A spotter stands behind the lifter on our press bench; design the deck. The datum is the middle of the rear cross tube's top face.

The cross tube is 50 wide and runs the full width. A centre tube, 75 wide and level with it, runs forward. Side arms, 50 wide, run 245 to each side and 233 ahead; their tops are 2 lower and carry foam pads 3 thick. Two M12 countersunk screws (90 degrees, head 24) go into the cross tube 90 either side of the datum, over spacers with an 18 bore.

The lifter's pad hangs 645 above and ends 6 behind the datum, so the spotter's legs must pass behind it. Stay within 530 to each side and 190 to the rear.

Allow at least 550 x 350 to stand on. One foot may put 1,500 N anywhere, corners included. Shoes may be damp. Weight is tight. 800 a year.

Legs behind the pad mean the deck must run well past the cross tube. I take it 125 back and 286 forward, 626 wide. That leaves a rear overhang of 100 beyond the tube, and a foot on a rear corner is the worst case.

For 4 mm sheet I estimate 270 MPa there, to be tested. S235 would yield, so it is S355. At 3 mm the stress would be 480 MPa, so the weight has to be accepted. A lip bent down to 50 stiffens the rear edge.

For damp shoes, bars 23 x 7 are raised 1 mm in rows that lean left and right in turn. A turret press forms them one by one in plain sheet with a small tool, and punches the holes. The rows stop short of the bend, the screws and the front corners.

The screw holes are 19, countersunk to 24.5. The heads sink flush and their cones pass down into the spacers. Outer corners are rounded to 20, and the deck is powder coated.

The part in FreeCAD (millimetres):

```python
"""Platform."""

import math
import FreeCAD as App
import Part
from FreeCAD import Vector

DECK, DECK_WIDTH, DECK_FRONT, DECK_REAR, DECK_CORNER, DECK_SCREWS = 4, 626, 286, 125, 20, 180
DECK_SINK = 24.5
DECK_LIP, DECK_HOLE = 50, 19
TREAD_PITCH, TREAD_GRID, TREAD_FIRST, TREAD_LENGTH, TREAD_WIDTH, TREAD_HEIGHT = 25, (25, 16), -271, 23, 7, 1
TREAD_ROWS = 24.5  # the last row keeps clear of the bend


def pair(spacing):
    return -spacing / 2, spacing / 2


def treads():
    """(x, y, angle) of each raised bar: the rows lean left and right in turn, clear of the screws and the front corners."""
    columns, rows = TREAD_GRID
    grid = [((i - (columns - 1) / 2) * TREAD_PITCH, TREAD_FIRST + j * TREAD_ROWS, 135 if j % 2 else 45) for j in range(rows) for i in range(columns)]
    clear = [(x, 0) for x in pair(DECK_SCREWS)] + [(x, -DECK_FRONT) for x in pair(DECK_WIDTH)]
    return [tread for tread in grid if all(math.dist(tread[:2], spot) > DECK_SINK + TREAD_WIDTH for spot in clear)]


# Tread plate with a lip at the rear; rolled chequer plate is not stocked, so its bars are embossed from below
straight = TREAD_LENGTH - TREAD_WIDTH
foot = TREAD_WIDTH / 2
crest = foot - TREAD_HEIGHT
section = Part.makePolygon([
    Vector(-straight / 2, -foot, 0),
    Vector(-straight / 2, foot, 0),
    Vector(-straight / 2, crest, TREAD_HEIGHT),
    Vector(-straight / 2, -crest, TREAD_HEIGHT),
    Vector(-straight / 2, -foot, 0),
])
middle = Part.Face(section).extrude(Vector(straight, 0, 0))
half_cone = Part.makeCone(foot, crest, TREAD_HEIGHT, Vector(0, 0, 0), Vector(0, 0, 1), 180)
ends = [
    half_cone.rotated(Vector(0, 0, 0), Vector(0, 0, 1), angle).translated(Vector(x, 0, 0))
    for x, angle in zip(pair(straight), (90, -90))
]
bar = middle.multiFuse(ends).removeSplitter()

placed = []
for x, y, angle in treads():
    tread = bar.copy()
    tread.Placement = App.Placement(Vector(x, y, 0), App.Rotation(Vector(0, 0, 1), angle))
    placed.append(tread)
bars = Part.makeCompound(placed)

side = -DECK_WIDTH / 2
bend = Vector(side, DECK_REAR - 2 * DECK, -DECK)
diagonal = Vector(0, math.sqrt(0.5), math.sqrt(0.5))
p1 = Vector(side, -DECK_FRONT, 0)
p2 = Vector(side, -DECK_FRONT, DECK)
p3 = Vector(side, DECK_REAR - 2 * DECK, DECK)
p4 = Vector(side, DECK_REAR, -DECK)
p5 = Vector(side, DECK_REAR, DECK - DECK_LIP)
p6 = Vector(side, DECK_REAR - DECK, DECK - DECK_LIP)
p7 = Vector(side, DECK_REAR - DECK, -DECK)
p8 = Vector(side, DECK_REAR - 2 * DECK, 0)
profile = Part.Wire([
    Part.LineSegment(p1, p2).toShape(),
    Part.LineSegment(p2, p3).toShape(),
    Part.Arc(p3, bend + diagonal * (2 * DECK), p4).toShape(),
    Part.LineSegment(p4, p5).toShape(),
    Part.LineSegment(p5, p6).toShape(),
    Part.LineSegment(p6, p7).toShape(),
    Part.Arc(p7, bend + diagonal * DECK, p8).toShape(),
    Part.LineSegment(p8, p1).toShape(),
])
deck = Part.Face(profile).extrude(Vector(DECK_WIDTH, 0, 0))

# The front corners and the lower corners of the lip
corners = [
    edge for edge in deck.Edges
    if edge.BoundBox.XLength < 1
    and (edge.BoundBox.YMax < -DECK_FRONT + 1 or edge.BoundBox.ZMax < DECK - DECK_LIP + 1)
]
deck = deck.makeFillet(DECK_CORNER, corners)

for x in pair(DECK_SCREWS):
    deck = deck.cut(Part.makeCylinder(DECK_HOLE / 2, 3 * DECK, Vector(x, 0, -DECK)))
    deck = deck.cut(Part.makeCone(0, DECK_SINK / 2, DECK_SINK / 2, Vector(x, 0, DECK - DECK_SINK / 2)))

deck = deck.fuse(bars.translated(Vector(0, 0, DECK))).cut(bars)

result = deck
Part.show(result)
```
